We need 500 end plates a year that bring air into a vacuum gripper bar. Take x from mid-width, y from the back face, z outward from the joint.

The body's end is 60 × 45 mm, with two 20 mm bores at (±13, 20) and a vacuum chamber above, y 28.5 to 42.5, which is 46 mm wide up to y 32.5 and 40 mm above that. The plate must join chamber and bores. From each bore an ejector nozzle, 9.9 mm in diameter and chamfered to 8.9 mm at its tip, stands out to z 9.1. Its 13 mm collar is at z 3.6 and its 1.5 mm O-ring at z 6.6, and it needs 6 bar. A nozzle may arrive 0.7 mm off centre.

Outside go a G1/4 supply fitting with 12 mm of full thread, and two G1/8 connections to the vacuum with 8.5 mm. All may stand on bosses up to z 35.

M4 × 25 screws at (±25, 10) and (±25, 38) reach 9 mm into the body. Dowels, 3 × 14, at (±26.5, 15.5) stand 8 mm into it. A 1.5 mm gasket seals round the openings.

Two airs cross in this plate, so I stack them in depth. The vacuum passage is a pocket 4 mm deep that joins the chamber to both bores and leaves 0.4 mm in front of each collar. Behind it, 10 mm seats for the nozzles run to z 14. A 4 mm gallery at z 11, drilled from one edge and plugged there, feeds both.

The supply port sits between the seats and cuts the gallery. Its hole is 17.2 mm deep. From the 20 mm face it would break into the vacuum passage, so a 6 mm boss carries it outward and leaves 4.8 mm of metal.

Each seat's mouth opens to 11 mm, which guides an off-centre nozzle in. The G1/8 ports go straight through to the passage.

At 500 a year I mill the plate from 6061-T6, from both sides and one edge. The gasket recess is 1.2 mm deep, so the 1.5 mm sheet is squeezed by a fifth. Notches 4.2 mm deep sink the screw heads.

CAD program (FreeCAD, mm):

```python
"""Inlet plate."""

import math
import FreeCAD as App
import Part
from FreeCAD import Vector

WIDTH = 60
HEIGHT = 45
PLATE_T = 20
CORNER_R = 0.6
LEAD_IN, MOUTH_CHAMFER = 0.5, 0.3
G14_D = 13.16
G14_CORE = 11.8
G18_D = 9.728
G18_CORE = 8.8
M8_D = 8
M8_CORE = 7
M4_CLEAR = 4.5
POINT_ANGLE = 118  # twist drills
BORE_X = 13
BORE_Y = 20
CHAMBER_W = 40
WING_TOP = 32.5
SCREW_X, SCREW_LOW, SCREW_HIGH = 25, 10, 38
DOWEL_X, DOWEL_Y, DOWEL_D, DOWEL_L = 26.5, 15.5, 3, 14  # ISO 2338
DOWEL_OUT = 8  # the dowels guide the inlet plate 3 mm before the nozzles meet their seats
DOWEL_PILOT_D, DOWEL_IN, DOWEL_DRILLED = 2.8, DOWEL_L - DOWEL_OUT, DOWEL_L - DOWEL_OUT + 1  # in the plate
PLATE_CHAMFER = 0.5
NOTCH_W, NOTCH_DEEP = 9, 4.2
RECESS_DEEP = 1.2
RECESS_PLAY = 0.1
GASKET_LAND, GASKET_RIM, GASKET_WEB, GASKET_R = 2, 1, 3, 2.5
OPENING_D = 18  # in gasket and plate, in line with the bores
WINDOW_W, WINDOW_H, WINDOW_Y = 36, 8, 36.5  # the same, in line with the chamber
PASSAGE_DEEP, PASSAGE_LOW = 4, 16  # vacuum passage from the chamber to the bores
SEAT_D, SEAT_DEEP = 10, 14  # seats of the drive nozzles
GALLERY_D, GALLERY_Z = 4, 11  # feeds both seats from the inlet
BOSS_D, BOSS_H = 20, 6  # gives the air inlet its depth
INLET_TAPPED, INLET_DEEP = 15, 17.2  # ISO 1179-1 G1/4: 12 of full thread above the gallery, and the lead of the tap
PORT_X, PORT_Y, PORT_TAPPED = 13, 35, 10.5  # ISO 1179-1 G1/8 for blow-off and vacuum switch
PLUG_TAPPED = 9.5
PLUG_DRILLED = 11
SCREWS = [(side * SCREW_X, y) for y in (SCREW_LOW, SCREW_HIGH) for side in (-1, 1)]
DOWELS = [(side * DOWEL_X, DOWEL_Y) for side in (-1, 1)]
BORES = [(side * BORE_X, BORE_Y) for side in (-1, 1)]
PORTS = [(side * PORT_X, PORT_Y) for side in (-1, 1)]
UP, DOWN = Vector(0, 0, 1), Vector(0, 0, -1)


def taper(d_large, d_small, angle):
    """Length of a cone of that included angle between two diameters."""
    return (d_large - d_small) / 2 / math.tan(math.radians(angle / 2))


def outline(points):
    """A closed face through (x, y), or (x, y, radius) where a square corner is rounded."""
    corners = []
    for i, (x, y, *rounding) in enumerate(points):
        radius = rounding[0] if rounding else 0
        corner = Vector(x, y, 0)
        before = (Vector(*points[i - 1][:2], 0) - corner).normalize()
        after = (Vector(*points[(i + 1) % len(points)][:2], 0) - corner).normalize()
        middle = corner + (before + after) * (radius * (1 - math.sqrt(0.5)))
        corners.append((corner + before * radius, middle, corner + after * radius))
    edges = []
    for i, (start, middle, end) in enumerate(corners):
        last = corners[i - 1][2]
        if last.distanceToPoint(start) > 1e-6:
            edges.append(Part.LineSegment(last, start).toShape())
        if start.distanceToPoint(end) > 1e-6:
            edges.append(Part.Arc(start, middle, end).toShape())
    return Part.Face(Part.Wire(edges))


def tapped_hole(at, into, d, deep, drill_d, drilled):
    """A tapped or reamed hole with a chamfered mouth, and the flat-ended core hole beyond."""
    mouth = Part.makeCone(d / 2 + MOUTH_CHAMFER, d / 2, MOUTH_CHAMFER, at, into)
    thread = Part.makeCylinder(d / 2, deep, at, into)
    core = Part.makeCylinder(drill_d / 2, drilled, at, into)
    return thread.multiFuse([mouth, core])


def blind_hole(at, into, d, deep, drill_d, drilled):
    """A tapped or reamed hole with a chamfered mouth, and the drilled hole and its point beyond."""
    point = Part.makeCone(drill_d / 2, 0, taper(drill_d, 0, POINT_ANGLE), at + into * drilled, into)
    return tapped_hole(at, into, d, deep, drill_d, drilled).fuse(point)


def gasket_outline(play=0):
    """Round both bores and the chamber, inside the screws."""
    reach = OPENING_D / 2 + GASKET_WEB + play
    wing_x, wing_y = BORE_X + reach, WING_TOP + GASKET_LAND + play
    top_x, top_y = CHAMBER_W / 2 + GASKET_LAND + play, HEIGHT - GASKET_RIM + play
    radius = GASKET_R + play
    return outline([
        (-wing_x, BORE_Y - reach, reach),
        (wing_x, BORE_Y - reach, reach),
        (wing_x, wing_y, radius),
        (top_x, wing_y),
        (top_x, top_y, radius),
        (-top_x, top_y, radius),
        (-top_x, wing_y),
        (-wing_x, wing_y, radius),
    ])


def common_opening():
    """Joins the chamber to both bores."""
    top, radius = WINDOW_Y + WINDOW_H / 2, WINDOW_H / 2 + 0.5
    window = outline([
        (-BORE_X, PASSAGE_LOW),
        (BORE_X, PASSAGE_LOW),
        (BORE_X, BORE_Y),
        (WINDOW_W / 2, BORE_Y),
        (WINDOW_W / 2, top, radius),
        (-WINDOW_W / 2, top, radius),
        (-WINDOW_W / 2, BORE_Y),
        (-BORE_X, BORE_Y),
    ])
    circles = [Part.Face(Part.Wire(Part.makeCircle(OPENING_D / 2, Vector(x, y, 0)))) for x, y in BORES]
    return [window, *circles]


def end_plate(pockets, deep):
    """The plate's outline, screw notches and holes, gasket recess and dowel holes, with the pockets given."""
    plate = outline([
        (-WIDTH / 2, 0, CORNER_R),
        (WIDTH / 2, 0, CORNER_R),
        (WIDTH / 2, HEIGHT, CORNER_R),
        (-WIDTH / 2, HEIGHT, CORNER_R),
    ]).extrude(UP * PLATE_T)
    plate = plate.makeChamfer(PLATE_CHAMFER, [e for e in plate.Edges if e.CenterOfMass.z > PLATE_T - 0.01])

    notch_r, notch_reach = NOTCH_W / 2, (WIDTH - 2 * SCREW_X + NOTCH_W) / 2
    for x, y in SCREWS:
        middle = math.copysign(WIDTH / 2, x)
        notch = outline([
            (middle - notch_reach, y - notch_r, notch_r),
            (middle + notch_reach, y - notch_r, notch_r),
            (middle + notch_reach, y + notch_r, notch_r),
            (middle - notch_reach, y + notch_r, notch_r),
        ]).extrude(UP * NOTCH_DEEP)
        plate = plate.cut(notch.translated(Vector(0, 0, PLATE_T - NOTCH_DEEP)))
        plate = plate.cut(Part.makeCylinder(M4_CLEAR / 2, PLATE_T, Vector(x, y, 0)))

    plate = plate.cut(gasket_outline(RECESS_PLAY).extrude(UP * RECESS_DEEP))
    for pocket in pockets:
        plate = plate.cut(pocket.extrude(UP * deep))
    for x, y in DOWELS:
        plate = plate.cut(blind_hole(Vector(x, y, 0), UP, DOWEL_D, DOWEL_IN, DOWEL_PILOT_D, DOWEL_DRILLED))
    return plate.removeSplitter()


blank = end_plate(common_opening(), PASSAGE_DEEP)

boss = Part.makeCylinder(BOSS_D / 2, BOSS_H, Vector(0, BORE_Y, PLATE_T))
boss = boss.makeChamfer(PLATE_CHAMFER, [e for e in boss.Edges if e.CenterOfMass.z > PLATE_T + BOSS_H - 0.01])
plate = blank.fuse(boss).removeSplitter()

for x, y in BORES:
    floor = Vector(x, y, PASSAGE_DEEP)
    seat = Part.makeCylinder(SEAT_D / 2, SEAT_DEEP - PASSAGE_DEEP, floor)
    lead_in = Part.makeCone(SEAT_D / 2 + LEAD_IN, SEAT_D / 2, taper(2 * LEAD_IN, 0, 60), floor)
    plate = plate.cut(seat.fuse(lead_in))

plate = plate.cut(tapped_hole(Vector(0, BORE_Y, PLATE_T + BOSS_H), DOWN, G14_D, INLET_TAPPED, G14_CORE, INLET_DEEP))
for x, y in PORTS:
    plate = plate.cut(tapped_hole(Vector(x, y, PLATE_T), DOWN, G18_D, PORT_TAPPED, G18_CORE, PLATE_T))

gallery_start, inward = Vector(WIDTH / 2, BORE_Y, GALLERY_Z), Vector(-1, 0, 0)
plate = plate.cut(blind_hole(gallery_start, inward, M8_D, PLUG_TAPPED, M8_CORE, PLUG_DRILLED))
plate = plate.cut(Part.makeCylinder(GALLERY_D / 2, WIDTH / 2 + BORE_X, gallery_start, inward))

result = plate.removeSplitter()
Part.show(result)
```
